- Function: make the front shaft of a lift linkage turn with the rear one.
- Each shaft has a lever pointing down. Their pins are 215 mm apart, parallel and level with each other.
- The pins run at 20 mm diameter, with 12.3 mm of free length between the lever's face and the pin's head.
- Motion: each lever swings 25.4° either side of vertical, once per lift or lowering. The rod stays level.
- Load: the front shaft carries up to 78% of 5.3 kN when the rack sits off centre. A quick stop with the rack raised adds 500 kg × 0.9 m/s² × 0.94 m / 0.215 m = 2.0 kN. The levers are as long as the lifting arms, so the rod is pulled with 6.1 kN.
- No lubrication in service.
- 1,000 pieces a year.

The load is a pull, so a flat bar with an eye at each end is enough. It is laser-cut from 10 mm S355. A dry bush with a 1.5 mm flange then fills the pin's free length with 0.8 mm of play.

Both eyes are bored 23 mm for these bushes. The seats are reamed in one jig, because their 215 mm spacing sets how level the lift stands.

The eyes are 38 mm across, which leaves 7.5 mm round the bush. That is the weakest section: 6,100 / (2 × 7.5 × 10) = 41 MPa. Between the eyes the bar narrows to 22 mm, where the pull gives 6,100 / 220 = 28 MPa. Radii of 20 mm lead from the waist into the eyes.

CAD program (CadQuery, mm):

```python
"""Tie rod."""

import cadquery as cq

PLATE = 10
BUSH_OD = 23
EYE_R = 19
SHAFT_Y = (-160, 55)

length = SHAFT_Y[1] - SHAFT_Y[0]
eyes = [(0, 0), (length, 0)]

link = (
    cq.Workplane("XY")
    .rect(length, 22, centered=(False, True))
    .extrude(PLATE)
    .pushPoints(eyes)
    .circle(EYE_R)
    .extrude(PLATE)
)
link = link.edges("|Z").filter(lambda e: abs(e.Center().y) > 5).fillet(20)
link = (
    link.faces(">Z")
    .workplane(origin=(0, 0, PLATE))
    .pushPoints(eyes)
    .hole(BUSH_OD)
)

result = link
```
